- Lines the hollow centre of a robot joint. It turns with the slow output, carries the output's encoder ring at its tail, and keeps wires off the fast motor shaft.
- Datum: the output end, z = 0, measured toward the tail.
- z = 0 to 7: bonded into a 17.05 mm seat in the output flange.
- From there to the tail it runs inside the motor shaft's 18 mm bore, which turns at up to 3,030 rpm.
- z = 118.3 to 122.3: a ball bearing with a 17 mm bore.
- z = 122.8 to 126.7: the encoder ring, centred on the tube, stopped on its end and held by two M2 set screws.
- Inside: a wire bundle of about 4.5 mm and, in two joints of three, two 4 mm air hoses. They twist up to a full turn each way and may press sideways with 20 N.
- 1,200 a year.

Every neighbour on the outside wants 17 mm, so one plain diameter serves all of them. I start from drawn 304 tube, face it to 126.7 mm and grind the outside to 16.99 mm. It then slides through the bearing with 0.01 mm of play and centres the encoder ring, and leaves a thin gap for adhesive in the flange.

The motor shaft's bore passes 0.5 mm away all round. With 1 mm of wall, 20 N in the middle of a 115 mm span bends the tube by about 0.002 mm, so it can't touch.

That wall leaves a 15 mm bore. The bundle and two hoses packed in a triangle need about 9 mm, and the rest lets them twist. Stainless needs no coating that would upset the ground fit, and the set screws bite on it without crushing the wall.

Both ends have 0.3 mm chamfers inside and out, which spare the hoses and lead the bearing on.

The model, in CadQuery:

```python
"""Large cable tube. Here z runs the other way from the brief's: the output end is at z = 64, the tail at z = -62.7."""

import cadquery as cq

SNUG = 0.005
TUBE_TAIL = -12.7
SHIELD_THICK = 8
TUBE_EDGE = 0.3


class Large:
    """J1 to J3."""
    hub_z = (63, 77)
    sleeve_end = -25
    tube_r, tube_wall = 8.5, 1
    brake_length = 17


def turned(*points):
    """A solid turned about z from (radius, z) points."""
    return cq.Workplane("XZ").polyline(points).close().revolve(360, (0, 0, 0), (0, 1, 0))


def brake_back(j):
    return j.sleeve_end - SHIELD_THICK - j.brake_length


def tube_z(j):
    return brake_back(j) + TUBE_TAIL, j.hub_z[0] + 1


j = Large

(low, high), inner, outer, edge = tube_z(j), j.tube_r - j.tube_wall, j.tube_r - SNUG, TUBE_EDGE

result = turned((inner + edge, low), (j.tube_r - edge, low), (outer, low + edge), (outer, high - edge), (j.tube_r - edge, high),
                (inner + edge, high), (inner, high - edge), (inner, low + edge))
```
